When a door lock plunger is out and the power is off, a bellows pulls it back with 2.3 N. Something must hold it there, yet let a hand of 5 N draw it in.

Datum: x = 0 on the plunger's axis, y = 0 at the housing's front wall. The plunger has a wing whose tip runs at x = 10.95. It is 3.8 mm long in y and 8 mm high, centred on the axis. Its rear face stands at y = 34.9 when in and 14.9 when out. A rib beside it, with its outer face at x = 12.4, can be opened between y = 12.3 and 33.8. Behind the rib there is room to x = 17.5, from y = 10 to 35 and 6.5 mm high to one side of the axis; the shell's pocket will be built round your part. Going out, the drag should stay near 1 N.

The place is greased and sees -40 to +80 °C and 50,000 cycles. 100,000 a year.

The hold must be strong one way and weak the other, which asks for a nose with two slopes. A hairpin leaf gives that in one piece. I form it on a multi-slide from hard stainless strip, 0.4 x 6 mm, which won't rust or need plating.

The nose stands about 1 mm into the wing's path. On the way out, the wing climbs a ramp some 18 mm long at 8 degrees. On the way back it meets a flank of 45 degrees. At a friction of 0.1 these need tan 13.7 and tan 50.7 of the nose's force, a ratio of one to five. I expect about 4 N of hold and 1 N of drag, to be tested.

The short end past the nose rests on the rib, which sets how far the nose reaches in. The other leg lies against the pocket's back, 4.4 mm away. Bent to that shape, the leaf would press on the wing with only about 1.2 N and hold 1.5 N, less than the bellows' 2.3 N. So I form it with the legs 6.5 mm apart at the tip, middle to middle, and the program draws this free shape. Squeezed from there, the nose bears on the wing with 3 to 4 N. The back leg's end moves some 0.3 mm forward as it is squeezed, so I make that leg 0.5 mm shorter, to keep it off the pocket's front end. The pocket is to be built round the squeezed leaf, which reaches from y = 10.3 to 34 and out to x = 17.2. The bends have an inside radius of 1.6 mm, four thicknesses, so the hard strip doesn't crack.

The part in OpenSCAD (millimetres):

```openscad
/*
Detent spring. Squeezed into its pocket; a wing of the plunger lifts the nose and drops in ahead of it at the end of the stroke.

Drawn free, as it is formed, with its legs 6.5 apart at the tip, middle to middle; the pocket squeezes them to 4.4.
The origin is the nose's corner on the leaf's middle line, before rounding. It belongs at x = 10.05, y = 15.8 from the brief's datum, with z = 0 on the plunger's axis.
*/

$fn = 96;

SLIDE_PLAY = 0.15;
RIB_T = 1.3;
STEM_W = 9.6;
BUFFER_T = 5;
BULGE = 1.3;
LEAF_T = 0.4;
LEAF_W = 6;
LEAF_L = 18;
LEAF_TIP = 5.5;
LEAF_SPAN = 4.4;  // between the legs' middles in the pocket
LEAF_FREE = 6.5;  // the same at the tip, before the leaf is squeezed
FOOT_SHORT = 0.5;  // the fixed leg's end moves forward as it is squeezed
LEAF_R = 1.6;
LEAF_LIFT = 0.9;
SIDE_RIB_X = STEM_W / 2 + BUFFER_T + BULGE + RIB_T / 2;
WING_X = SIDE_RIB_X - RIB_T / 2 - SLIDE_PLAY;
NOSE_X = WING_X - LEAF_LIFT;
LEAF_X = SIDE_RIB_X + (RIB_T + LEAF_T) / 2;

// The middle of the detent's leaf, about its nose: fixed leg, bow, ramp, a flank of 45 degrees, and the tip that rests on the side rib.
function leaf_line() =
    let (x = LEAF_X - NOSE_X)
    [[x + LEAF_FREE, FOOT_SHORT - LEAF_TIP], [x + LEAF_SPAN, LEAF_L], [x, LEAF_L], [0, 0], [x, -x], [x, -LEAF_TIP]];

// Both legs run straight on past their ends and close into a loop, which is cut open there
line = leaf_line();
foot = line[0];
bends = [for (i = [1 : 4]) line[i]];
tip = line[5];
lean = (foot[0] - bends[0][0]) / (bends[0][1] - foot[1]);
points = concat(
    [[foot[0] + lean * LEAF_SPAN, foot[1] - LEAF_SPAN]],
    bends,
    [[tip[0], tip[1] - LEAF_SPAN]]
);

// Rounds the outer corners, then the inner ones
module fillet(r) {
    offset(r = -r) offset(delta = r)
        offset(r = r) offset(delta = -r)
            children();
}

module loop() {
    fillet(LEAF_R + LEAF_T / 2) polygon(points);
}

linear_extrude(height = LEAF_W)
    difference() {
        offset(delta = LEAF_T / 2) loop();
        offset(delta = -LEAF_T / 2) loop();

        // below the foot and below the tip
        for (end = [foot, tip])
            translate([end[0], end[1] - LEAF_SPAN])
                square(2 * LEAF_SPAN, center = true);
    }
```
